- Needed: 600 a year, one for each floor scrubber. The gear turns the steered drive wheel.
- Two pinions mesh with it, one from the steering motor and one from an angle sensor: module 2.5, 20 teeth, 20° pressure angle, axes 145 mm from the steering axis, 20 mm wide.
- It is clamped between the wheel drive's flange, 176 mm across, and a bearing's turning ring, 115 to 179.6 mm across.
- The wheel drive's spigot, 114.94 mm across, centres it.
- Six M8 screws pass through it on a 73 mm radius, evenly spaced.
- The bearing's fixed ring, 90 to 115 mm in radius, starts 5 mm above the turning ring's lower face.
- Torque: 60 N m rated, 120 N m peak. Travel: 95° each way.
- Greased, in a closed box.

The centre distance sets the teeth: 2 × 145 / 2.5 − 20 = 96, so the pitch diameter is 240 mm and the ratio 4.8.

At 120 N m the teeth carry 1,000 N. With 15 mm of width, bending is about 1,000 / (15 × 2.5 × 0.45) = 59 MPa, low for C45. The pinions are 5 mm wider, so the full width stays in mesh if heights vary a little.

The blank is laser cut and drilled, and its 115 mm bore is milled. The teeth are then hobbed from that bore, because the same bore centres the gear on the spigot with 0.06 mm of play. Each tooth is 0.2 mm thin, so that this play can't jam the mesh.

Six 9 mm holes leave 11 mm of steel to the bore. The clamped faces carry the torque: six screws at about 12 kN and friction of 0.15 hold roughly 790 N m. Blackening keeps the fits at size.

The model, in CadQuery:

```python
"""Crown gear. Z is the steering axis, from the floor up; the turning ring's lower face lies on the gear's top, at 311."""

import math
import cadquery as cq


def sin(degrees):
    return math.sin(math.radians(degrees))


def cos(degrees):
    return math.cos(math.radians(degrees))


CLEAR = {4: 4.5, 5: 5.5, 6: 6.6, 8: 9}  # clearance holes; a tapped hole is drawn at its thread's size

MODULE = 2.5
CROWN_TEETH = 96
BACKLASH = 0.2
CROWN_Z = 296
CROWN_T = 15
SLEW_BORE = 115
DRIVE_BOLTS = [(73 * cos(a), 73 * sin(a)) for a in range(0, 360, 60)]


def gear_outline(plane, teeth):
    """Involute teeth of 20 degrees, with a tooth on the first axis."""
    pitch = MODULE * teeth / 2
    base, tip, root = pitch * cos(20), pitch + MODULE, pitch - 1.25 * MODULE
    middle = (root + tip) / 2

    def involute(r):
        angle = math.acos(base / r)
        return math.degrees(math.tan(angle) - angle)

    def half(r):
        return 90 / teeth - math.degrees(BACKLASH / 2 / pitch) + involute(pitch) - involute(r)

    def at(r, k, side):
        angle = k * 360 / teeth + side * half(r)
        return r * cos(angle), r * sin(angle)

    outline = plane.moveTo(*at(root, 0, -1))
    for k in range(teeth):
        if k > 0:
            outline = outline.lineTo(*at(root, k, -1))
        outline = (
            outline.threePointArc(at(middle, k, -1), at(tip, k, -1))
            .threePointArc(at(tip, k, 0), at(tip, k, 1))
            .threePointArc(at(middle, k, 1), at(root, k, 1))
        )
    return outline.close()


gear = (
    gear_outline(cq.Workplane("XY", origin=(0, 0, CROWN_Z)), CROWN_TEETH)
    .extrude(CROWN_T)
    .faces(">Z")
    .workplane(origin=(0, 0, 0))
    .hole(SLEW_BORE)
    .pushPoints(DRIVE_BOLTS)
    .hole(CLEAR[8])
)

result = gear
```
